Cover the live joints at the stator's rear. The cap must also serve as the mould for potting resin, poured with the motor's rear end down. Axial sizes are from the mounting face.

- Stand it on the yoke's rear face at 136 mm, a ring from 146.5 to 160 mm diameter. The frame's bore is 160 mm.
- Tails and links to be potted fill radii 53.2 to 71.5 mm and end at 160 mm; resin reaches from there to 152.5 mm.
- Phase leads, 3.6 mm thick, run round at 75 mm radius, up to 149.3 mm. They leave at the top, and must lie inside the bore while the stator slides into the frame.
- From 153 mm on, the rear bracket leaves radii 50.5 to 75.2 mm free, to a floor at 164 mm.

Supply 200 to 230 V, about 140 °C, 8,000 a year.

The space has two widths, so the cap has two steps. The narrow rear part is a ring trough for links and resin, 149 mm outside and 103 mm inside. The wide front part is a skirt that covers the leads and stands on the yoke.

It is moulded in PPS-GF40, which takes the heat and the resin's cure. The wall is 1.4 mm throughout. Corners have R0.7 inside and R2.1 outside, so the thickness stays even round them.

The trough's floor is at 160.6 mm, 0.6 mm beyond the tails. Its inner rim is at 152 mm, just above the resin's level when poured.

The skirt starts at 159 mm diameter, 0.5 mm clear of the bore. A 32 mm wide notch at the top lets the leads out and gives them a place to lie during insertion. The mould's halves shut on each other in that notch, so the skirt leans 3°; the trough needs only 1°.

The model, in build123d:

```python
"""Winding cap. It stands on the yoke: its trough takes the links, and its skirt covers the leads' joints."""

import math
from build123d import *

LEAD_IN = 0.5  # how far outside the trough the notch begins
SHUT_DRAFT = 3  # of the cap's skirt, where the mould's halves shut on each other
STACK_Z = 34
STACK_L = 102
STACK_END = STACK_Z + STACK_L
CAP_WALL, CAP_DRAFT, CAP_END, CAP_STEP_Z, CAP_RIM_Z = 1.4, 1, 162, 151.6, 152  # the cap over all joints of the winding
CAP_SKIRT_D = 159
CAP_D = 149
CAP_BORE = 103
CAP_NOTCH_W = 32
CAP_FILLET = CAP_WALL / 2


def tan(degrees):
    return math.tan(math.radians(degrees))


def turned(points, rounds=()):
    """The body of revolution about z with this outline of (diameter, z); rounds lists (corner, radius)."""
    with BuildPart() as body:
        with BuildSketch(Plane.XZ) as section:
            with BuildLine():
                Polyline(*[(d / 2, z) for d, z in points], close=True)
            make_face()
            for (d, z), radius in rounds:
                fillet(section.vertices().sort_by_distance((d / 2, z))[0], radius)
        revolve(axis=Axis.Z)
    return body.part


def cap_lean(height, draft=CAP_DRAFT):
    return 2 * height * tan(draft)


CAP_FLOOR_Z, CAP_LEDGE_Z = CAP_END - CAP_WALL, CAP_STEP_Z - CAP_WALL
CAP_OUTSIDE = [(CAP_SKIRT_D, STACK_END), (CAP_SKIRT_D - cap_lean(CAP_STEP_Z - STACK_END, SHUT_DRAFT), CAP_STEP_Z), (CAP_D, CAP_STEP_Z), (CAP_D - cap_lean(CAP_END - CAP_STEP_Z), CAP_END),
               (CAP_BORE + cap_lean(CAP_END - CAP_RIM_Z), CAP_END), (CAP_BORE, CAP_RIM_Z)]
CAP_INSIDE = [(CAP_OUTSIDE[5][0] + 2 * CAP_WALL, CAP_RIM_Z), (CAP_OUTSIDE[4][0] + 2 * CAP_WALL, CAP_FLOOR_Z), (CAP_OUTSIDE[3][0] - 2 * CAP_WALL, CAP_FLOOR_Z),
              (CAP_D - 2 * CAP_WALL, CAP_LEDGE_Z), (CAP_OUTSIDE[1][0] - 2 * CAP_WALL, CAP_LEDGE_Z), (CAP_SKIRT_D - 2 * CAP_WALL, STACK_END)]
CAP_ROUND = CAP_FILLET + CAP_WALL  # the wall stays even round each corner
CAP_OUTSIDE_ROUNDS = list(zip(CAP_OUTSIDE[1:], (CAP_ROUND, CAP_FILLET, CAP_ROUND, CAP_ROUND)))
CAP_INSIDE_ROUNDS = list(zip(CAP_INSIDE[1:], (CAP_FILLET, CAP_FILLET, CAP_ROUND, CAP_FILLET)))

with BuildPart() as cap:
    add(turned(CAP_OUTSIDE + CAP_INSIDE, CAP_OUTSIDE_ROUNDS + CAP_INSIDE_ROUNDS))
    with BuildSketch(Plane.XY.offset(STACK_END)):  # way out for the leads, which lie back in it while the stator goes into the frame
        with Locations((0, CAP_D / 2 + LEAD_IN)):
            Rectangle(CAP_NOTCH_W, CAP_SKIRT_D - CAP_D, align=(Align.CENTER, Align.MIN))
    extrude(amount=CAP_END - STACK_END, taper=-CAP_DRAFT, mode=Mode.SUBTRACT)

result = cap.part
```
